- Covers the leads and fixings on top of a truck's sensor column, nearly 3 m up, and shades a camera below.
- It fits over a steel floor plate, 8 thick. Datum: the navigation scanner's axis and the plate's top; x forward.
- The plate runs from x = −108.5 to 132.5. It is 181 wide from x = −4 forward, and tapers to 72 at the rear. Its corners are rounded, by 4.5 at the front and 20.5 elsewhere. Down to 5 below it, the column and the camera stay at least 2 inside its edge; from about 20 below, the column's front stands out past it.
- Its edge has four M4 threads at mid-thickness, at x = 20 and 116 on both sides.
- The scanner is 78 across up to 36 above the plate, and 62 from 38 upward. It looks out all round from 52 up, and nothing may block that.
- Leads lie up to 25 above the plate.
- It is painted, comes off for service, and sees no load but a hand. 60 a year.

Sixty a year won't pay for a mould, and folded sheet can't give the rounded shape without welding. I print it from PA12 powder with a wall of 3 mm, then paint it.

The inside clears the plate by 0.5 all round, because printed nylon shrinks unevenly and both parts are coated. That gap would let each screw pull the wall in. A pad 0.4 high inside, at each screw, fills most of it. The pads taper from 11 to 7 across, so the wall springs over them as the cap goes on.

The top ends 42 above the plate, 10 below the scanner's view. Its hole of 66 passes the scanner's 62 with 2 to spare, and hides the wider body. The skirt reaches 4 below the plate and covers its edge. A radius of 4 softens the top's rim, and the screw holes are 4.5.

The part in build123d (millimetres):

```python
"""Head cap. Each screw bears on a tapered pad inside; the wall springs over these as the cap goes on.
Here x runs from the truck's rear face and z from the floor: the brief's datum lies at x = 580, z = 2888."""

import math
from build123d import *

X, Y, Z = Vector(1, 0, 0), Vector(0, 1, 0), Vector(0, 0, 1)
SUB = Mode.SUBTRACT
SIDES = (-1, 1)  # right, left
CLEAR = {3: 3.4, 4: 4.5, 5: 5.5, 6: 6.6, 8: 9, 10: 11, 12: 13.5, 16: 17.5, 20: 22, 24: 26}
HEAD_Z0 = 2880
HEAD_Z1 = 2930
HEAD_FLOOR_T = 8
CAP_WALL = 3
CAP_PAD_D, CAP_PAD_FOOT_D, CAP_PAD_H = 7, 11, 0.4
VISOR_X, VISOR_HALF, HEAD_X0, HEAD_X1, HEAD_HALF = 468, 38, 575, 716, 94
NAVIGATOR_X = 580


def facing(point, normal, x_dir=None):
    """A place whose z axis points along normal."""
    normal = Vector(normal).normalized()
    x_dir = x_dir or (X if abs(normal.Z) > 0.999 else Z.cross(normal))
    return Location(Plane(Vector(point), x_dir=x_dir, z_dir=normal))


def mirrored(half):
    """A whole outline from its half at positive second coordinates."""
    return [*half, *((c[0], -c[1], *c[2:]) for c in reversed(half))]


def rounded(before, corner, after, radius):
    """Start, middle and end of the arc that rounds a corner."""
    back, ahead = (before - corner).normalized(), (after - corner).normalized()
    half = math.radians(back.get_angle(ahead)) / 2
    middle = corner + (back + ahead).normalized() * (radius / math.sin(half) - radius)
    return corner + back * (radius / math.tan(half)), middle, corner + ahead * (radius / math.tan(half))


def outline(*corners, mode=Mode.ADD):
    """A polygon in the open sketch; a third number is that corner's radius."""
    points = [Vector(c[0], c[1]) for c in corners]
    turns = [rounded(points[k - 1], p, points[(k + 1) % len(points)], corners[k][2]) if len(corners[k]) > 2 else (p,) for k, p in enumerate(points)]
    edges = []
    for last, turn in zip(turns[-1:] + turns, turns):
        if (turn[0] - last[-1]).length > 1e-6:
            edges.append(Edge.make_line(last[-1], turn[0]))
        if len(turn) > 1:
            edges.append(Edge.make_three_point_arc(*turn))
    add(Face(Wire(edges)), mode=mode)


def holes(d, places, depth, skip=0):
    """A hole down each place's z axis; it begins skip below the place."""
    with Locations(*[at * Pos(0, 0, -skip) for at in places]):
        Cylinder(d / 2, depth, align=(Align.CENTER, Align.CENTER, Align.MAX), mode=SUB)


FLIP = Rot(180, 0, 0)
cap_screws = [facing((x, s * HEAD_HALF, HEAD_Z0 + HEAD_FLOOR_T / 2), Y * s) for s in SIDES for x in (600, 696)]


def head_outline(inset=0):
    outline(*mirrored([(VISOR_X, VISOR_HALF, 24), (HEAD_X0, HEAD_HALF, 24), (HEAD_X1, HEAD_HALF, 8)]))
    if inset:
        offset(amount=-inset)


with BuildPart() as cap:
    with BuildSketch(Plane.XY.offset(HEAD_Z0 - 4)):
        head_outline()
    extrude(amount=HEAD_Z1 - HEAD_Z0 + 4)
    fillet(cap.edges().group_by(Axis.Z)[-1], 4)
    with BuildSketch(Plane.XY.offset(HEAD_Z0 - 4)):
        head_outline(CAP_WALL)
    extrude(amount=HEAD_Z1 - HEAD_Z0 + 4 - CAP_WALL, mode=SUB)
    holes(66, [Pos(NAVIGATOR_X, 0, HEAD_Z1)], CAP_WALL)
    with Locations(*[at * Pos(0, 0, -CAP_WALL) * FLIP for at in cap_screws]):
        Cone(CAP_PAD_FOOT_D / 2, CAP_PAD_D / 2, CAP_PAD_H, align=(Align.CENTER, Align.CENTER, Align.MIN))
    holes(CLEAR[4], cap_screws, CAP_WALL + CAP_PAD_H)

result = cap.part
```
